Two of these rails run lengthwise inside the welded floor frame of a motion platform; we need 80 a year. Positions count from the rail's middle, forward positive.

The ends butt on two end rails whose inner faces are 1,830 mm apart. All rails are 40 mm high and level with each other. Cross members are welded to the inner flank at -350 and 640, short stubs to the outer flank at -522 and -142.

At -520, on the centreline, a threaded foot sleeve of 24.8 mm diameter passes right through and is welded in. It pushes up with about 4 kN at worst, and the load comes and goes a million times.

A 60 mm wide cable duct lies flat on top, held by M4 screws at -100, 300 and 750. One rail also has a cable clip, on an M4 screw at -235, 16 mm left of centre, and two flat bars welded underneath at 660 and 780.

The foot settles this rail, because it pushes on the middle of a wide face and bends it like a plate. I use S235 box tube, 80 x 40 mm, with a 4 mm wall. The sleeve is welded in both faces, so each takes 2 kN. On a clamped plate 72 mm wide that makes about 105 MPa. A 3 mm wall would see almost 190, too much for a weld that is loaded a million times.

The 80 mm width gives the duct a full seat. The tube is sawn square to 1,830 mm and drilled in a jig. A 25 mm hole through both walls passes the sleeve with 0.1 mm a side.

The M4 points are 6 mm holes in the upper wall only, for blind rivet nuts. Each is countersunk 1 mm so that the nut lies flush under the duct. Both rails get the clip's hole, though only one uses it. That keeps them one part with one jig.

CAD program (build123d, mm):

```python
"""Inner rail."""

import math
from build123d import *

BASE_TUBE_W, BASE_TUBE_H, BASE_WALL, BASE_TUBE_R = 80, 40, 4, 8  # the foot sleeve flexes the wall whenever the platform moves
BASE_L = 1990
INNER_FOOT_X = -520
FLUSH_D = 6
FLUSH_SINK = 1
SLEEVE_HOLE = 25
DUCT_SCREW_X = (-100, 300, 750)
CLIP_TAB = 16
RAIL_CLIP_X = -235


def outline(corners, plane=Plane.XY):
    """A face through corners (u, v) or (u, v, radius)."""
    points = [Vector(*corner[:2]) for corner in corners]
    ends, edges = [], []
    for k, corner in enumerate(corners):
        back, on = ((points[j % len(points)] - points[k]).normalized() for j in (k - 1, k + 1))
        radius, half = (corner[2] if len(corner) > 2 else 0), math.radians(back.get_angle(on)) / 2
        ends.append([points[k] + way * (radius / math.tan(half)) for way in (back, on)])
        if radius:
            crown = points[k] + (back + on).normalized() * (radius / math.sin(half) - radius)
            edges.append(Edge.make_three_point_arc(ends[k][0], crown, ends[k][1]))
    edges += [Edge.make_line(a[1], b[0]) for a, b in zip(ends, ends[1:] + ends[:1]) if (a[1] - b[0]).length > 1e-6]
    return Face(Wire.combine(edges)[0]).moved(plane.location)


def turned(outside, inside=None):
    """The half section of a round piece; both lists are (diameter, z) from its lower end up."""
    inside = inside or [(0, outside[0][1]), (0, outside[-1][1])]
    return outline([(d / 2, z) for d, z in outside + inside[::-1]], Plane.XZ)


def step(d, low, high, lead=(0, 0)):
    """One diameter of a turned piece, with a chamfer at either end (negative in a bore)."""
    start = [(d - 2 * lead[0], low), (d, low + abs(lead[0]))] if lead[0] else [(d, low)]
    end = [(d, high - abs(lead[1])), (d - 2 * lead[1], high)] if lead[1] else [(d, high)]
    return start + end


def tube(length, width, height, wall, radius, mitres=(0, 0)):
    """Box tube along x about its middle; a mitre moves an end by its tangent times y."""
    start, end = (math.tan(math.radians(m)) * width for m in mitres)
    with BuildPart() as part:
        with BuildSketch(Plane.YZ):
            RectangleRounded(width, height, radius)
            RectangleRounded(width - 2 * wall, height - 2 * wall, radius - wall, mode=Mode.SUBTRACT)
        extrude(amount=length / 2 + 2 * width, both=True)
        plan = [(-length / 2 - start, -width), (length / 2 - end, -width), (length / 2 + end, width), (-length / 2 + start, width)]
        extrude(outline(plan), amount=height, both=True, mode=Mode.INTERSECT)
    return part.part


def lathe(outside, inside=None):
    with BuildPart() as part:
        revolve(turned(outside, inside), Axis.Z)
    return part.part


INNER_RAIL_L = BASE_L - 2 * BASE_TUBE_W
INNER_RAIL_HOLES = [(INNER_FOOT_X, 0, SLEEVE_HOLE)]
INNER_RAIL_TAPS = [(x, 0, FLUSH_D) for x in DUCT_SCREW_X] + [(RAIL_CLIP_X, CLIP_TAB, FLUSH_D)]


def rivet_hole(d, face):
    """A rivet nut's hole, from a tube's middle out to its face."""
    return lathe(step(d, 0, face, (0, -FLUSH_SINK * (d == FLUSH_D))))


length = INNER_RAIL_L
holes = INNER_RAIL_HOLES
taps = INNER_RAIL_TAPS
flank_tap = None

with BuildPart() as part:
    add(tube(length, BASE_TUBE_W, BASE_TUBE_H, BASE_WALL, BASE_TUBE_R))
    for x, y, d in holes:
        with Locations((x, y)):
            Hole(d / 2)
    for x, y, d in taps:
        add(Pos(x, y) * rivet_hole(d, BASE_TUBE_H / 2), mode=Mode.SUBTRACT)
    for turn in (-90, 90) if flank_tap else ():
        add(Location(flank_tap, (turn, 0, 0)) * rivet_hole(FLUSH_D, BASE_TUBE_W / 2), mode=Mode.SUBTRACT)

result = part.part
```
